- Job: join the two half-ring plates of a pipe clamp's lower jaw, so that they work as one beam.
- The plates' facing sides are 36 mm apart. They reach from a radius of 250 mm, where the pipe lies, to 335 mm.
- Datum: pipe axis, x across, y up toward the split. On the machine the clamp is turned 43 degrees about this axis, with its +x side raised.
- Three radial ribs, 6 mm thick, stand outside this part: one straight below the axis and one 45 degrees to each side. Their feet are flat and lie 292 mm from the axis.
- An 8 mm tie rod runs lengthwise through the jaw at (288, -45).
- Liners for smaller pipe are held by an M8 screw from below, at x = -16.
- Load: the pipe pushes lengthwise with up to 39.6 kN. Two clamps with two jaws each share it, and each jaw passes it to both sides, so about 5 kN crosses each half of this part.
- 600 a year, used outdoors.

A strip between the plates carries the shear that lets them act as flanges. It is 36 mm wide, to fill the gap, and 4 mm thick: 4,950 N / (4 × 36) = 34 MPa, which mild steel S235 takes easily.

The ribs have flat feet, so the strip is half an octagon and not an arc. Four bends of 45 degrees on a press brake give a flat under every rib, 292 mm from the axis. The inner face stays 38 mm clear of the pipe.

Both ends stop 70 mm below the axis. Carried up to the split, one of them would run into the tie rod; as it is, 21 mm remain between them.

The 9 mm hole for the liner's screw sits 16 mm beside the middle, which leaves 8.5 mm to the lowest rib.

Since the clamp is turned, rain gathers between the plates at the bend between the bottom flat and the sloping flat on the -x side. Without a drain it would stand about 40 mm deep there, and the liner's hole lies some 70 mm too high to let it out. So a 10 mm hole goes through that sloping flat, 25 mm from the bend and midway between the plates. The flat falls 2 degrees toward the bend, so less than 1 mm of water stays. Even the full load gives only 4,950 N / (4 × 26) = 48 MPa beside it.

CAD program (OpenSCAD, mm):

```openscad
// Jaw web. Half an octagon between the two plates of a jaw.
// The origin is on the pipe axis, but the part is drawn upside down: x and y both point opposite to the brief's.

$fn = 96;

JAW_W = 48;
JAW_T = 6;
JAW_GAP = JAW_W - 2 * JAW_T;
WEB_R = 292;  // to the outside of a flat
WEB_T = 4;
BEND_R = 5;   // inside radius of the bends
FOOT_Y = 70;  // where the legs end
DRAIN_D = 10;
DRAIN_AT = 25;  // from the bend's outer corner to the drain's middle
eps = 0.01;

// An octagon r from its centre to a flat, its corners rounded to the radius bend.
module octagon(r, bend) {
    offset(r = bend)
        rotate(180 / 8)
            circle(r = (r - bend) / cos(180 / 8), $fn = 8);
}

module section() {
    intersection() {
        difference() {
            octagon(WEB_R, BEND_R + WEB_T);
            octagon(WEB_R - WEB_T, BEND_R);
        }
        translate([-WEB_R - 1, FOOT_Y])
            square([2 * WEB_R + 2, WEB_R]);
    }
}

difference() {
    linear_extrude(height = JAW_GAP, center = true)
        section();

    // for a liner's screw
    translate([16, WEB_R + eps, 0])
        rotate([90, 0, 0])
            cylinder(d = 9, h = WEB_T + 2 * eps);

    // drain, beside the bend that lies lowest on the machine
    rotate([0, 0, -45])
        translate([DRAIN_AT - WEB_R * tan(180 / 8), WEB_R + eps, 0])
            rotate([90, 0, 0])
                cylinder(d = DRAIN_D, h = WEB_T + 2 * eps);
}
```
